- One of two contacts through which a pool robot's battery is charged, at 12.6 V and 1 A. 100,000 a year.
- Datum: the roof of a socket sunk 7 mm into the underside of a sealed ABS housing.
- The roof is 4.4 mm thick, with a 2.36 mm hole. The pins stand 8 mm apart, and the nearest socket wall is 3.1 mm from the pin's axis.
- Outside: the charger's sleeve pushes on it at each charging. It must not stand out of the socket.
- Inside: a wire is soldered on, then resin is poured 4.6 mm deep over the roof.
- Pool pressure of 0.48 bar acts on it from outside.
- Between charges a rubber plug covers it, but chlorinated water may still reach it.

Charger and pool both push inward, so the pin goes in from outside and stops on a collar. That collar is 4.4 mm across and 1.2 mm thick, and spreads the push over the roof. At 0.48 bar the water adds only 0.7 N. It stays 0.9 mm off the socket's wall and 3.6 mm from its neighbour.

Beyond the collar a nose of 2.4 mm diameter reaches out 4.3 mm and ends 1.5 mm inside the socket's mouth, safe from knocks. Inward the shank is 6.5 mm long. It presses into the roof, with a knurl to hold it, and leaves 2.1 mm for the solder, all buried by the resin.

Brass carries 1 A at 0.2 A/mm² and solders well. But it also leads the heat into the roof, and ABS softens near 100 °C. So the noses sit in a bored brass block during soldering, which draws off heat and keeps the pins straight and seated until they have cooled. Gold plating over at least 2 µm of nickel keeps pool water from corroding the contact. Gold alone is porous, and the brass would corrode under its pores, as it will wherever the charger's sleeve wears the plating through. The shape is a wire with one collar, which suits cold heading.

The part in CadQuery (millimetres):

```python
"""Charge pin. Origin under its collar, which the charger and the pool press on to the socket's roof. Z points out of the socket, which is down in the product. The shank is knurled where it is driven in; the knurl isn't drawn."""

import cadquery as cq

CHARGE_PIN_D = 2.4
CHARGE_PIN_L = 6.5
CHARGE_COLLAR = (4.4, 1.2)
CHARGE_NOSE = 4.3

collar_d, collar_h = CHARGE_COLLAR

pin = (
    cq.Workplane("XY")
    .workplane(offset=-CHARGE_PIN_L)
    .circle(CHARGE_PIN_D / 2)
    .extrude(CHARGE_PIN_L + collar_h + CHARGE_NOSE)
    .faces("<Z or >Z")
    .edges()
    .chamfer(0.4)
)
collar = cq.Workplane("XY").circle(collar_d / 2).extrude(collar_h).faces(">Z").edges().fillet(0.4)

result = pin.union(collar)
```
